- Carries an upright gearbox and motor (16 kg) on a robot carriage, and lets the fitter set the mesh of pinion and rack.
- Datum: gearbox axis, on the carriage's top face.
- Gearbox, above: pilot 80 mm across and 5 mm high; four M10 threads on a 100 mm circle, at 45° to the axes.
- Carriage, below: round window of 130 mm; four M10 threads at x ±82, y ±67.
- A guard ring, 126 mm outside and 120 inside, hangs from this part into the window.
- A fixed block stands at y = 97. Its M8 jack screw, 10 mm above the carriage, pushes this part toward the rack, which lies toward −y.
- Adjustment: about 1 mm either way.
- Load, 60 mm below the carriage's top: 4,500 N along x, and with it 1,640 N toward +y, as the teeth's 20° flanks push the pinion off the rack.
- 100 a year.

The plate must slide a little, then stay put. Its four corner holes are 12 mm for M10 screws, which gives 1 mm each way. Once tight, four screws at about 27 kN and a friction of 0.15 hold 16 kN, well over the tooth force of √(4.5² + 1.64²) = 4.8 kN. The tilting moment along x, 4,500 × 0.06 = 270 N m, puts 0.8 kN on each screw of a pair 164 mm away; the one along y, 1,640 × 0.06 = 98 N m, adds 0.4 kN over 134 mm. The worst screw takes only 1.2 kN.

The thickness is 15 mm. The jack screw's tip touches the edge between about 7 and 13 mm up, so a 12 mm plate would catch only part of its tip.

The outline is 200 × 170 mm, which leaves 18 mm from screw to edge and 12 mm to the block. S235 is laser-cut, and it takes the guard's weld. That weld lies inside the ring, between the heads of the gearbox's screws: outside, the window leaves only 2 mm, and the adjustment takes half of it. Only the 80 mm pilot is bored, with a lead-in, because it places the pinion. Four 6.6 mm holes hold the plate on its fixture; they are drilled, being too small to laser-cut cleanly in 15 mm.

The model, in FreeCAD:

```python
"""Drive plate. The origin is on the gearbox axis in the plate's upper face, 15 mm above the carriage's top."""

import math
import FreeCAD as App
import Part
from FreeCAD import Vector

CLEAR = {3: 3.4, 4: 4.5, 5: 5.5, 6: 6.6, 8: 9, 10: 11, 12: 13.5, 16: 17.5, 20: 22}
LEAD = 0.8  # lead-in chamfer of a seat
DRIVE = dict(l=200, w=170, t=15, screws=(164, 134))
GEARBOX = dict(pilot=80, pcd=100)


def polar(r, angle):
    return r * math.cos(math.radians(angle)), r * math.sin(math.radians(angle))


def ring(count, pcd):
    return [polar(pcd / 2, 180 / count + 360 * k / count) for k in range(count)]


def corners(l, w):
    return [(a * l / 2, b * w / 2) for a in (-1, 1) for b in (-1, 1)]


def holes(points, d, depth):
    """Through holes, with 1 mm of overrun at each end."""
    return [Part.makeCylinder(d / 2, depth + 2, Vector(x, y, -depth - 1)) for x, y in points]


def clear(points, m, depth):
    return holes(points, CLEAR[m], depth)


def tooling(points, depth):
    """Holes for the fixture's screws"""
    return holes(points, CLEAR[6], depth)


def seat(d, depth, lead):
    """Round bore with a lead-in chamfer at the upper face."""
    r = d / 2
    bore = Part.makeCylinder(r, depth - lead, Vector(0, 0, -depth))
    return bore.fuse(Part.makeCone(r, r + lead, lead, Vector(0, 0, -lead)))


l, w, t = DRIVE["l"], DRIVE["w"], DRIVE["t"]

DRIVE_PLATE_CUTS = [
    seat(GEARBOX["pilot"], t + 0.5, LEAD),  # gearbox pilot
    *clear(ring(4, GEARBOX["pcd"]), 10, t),  # gearbox
    *holes(corners(*DRIVE["screws"]), 12, t),  # plate screws: oversize, to set the mesh
    *tooling(corners(DRIVE["screws"][0], 50), t)]

piece = Part.makeBox(l, w, t, Vector(-l / 2, -w / 2, -t))
piece = piece.makeFillet(6, [e for e in piece.Edges if e.BoundBox.ZLength > t / 2])

result = piece.cut(DRIVE_PLATE_CUTS).removeSplitter()
Part.show(result)
```
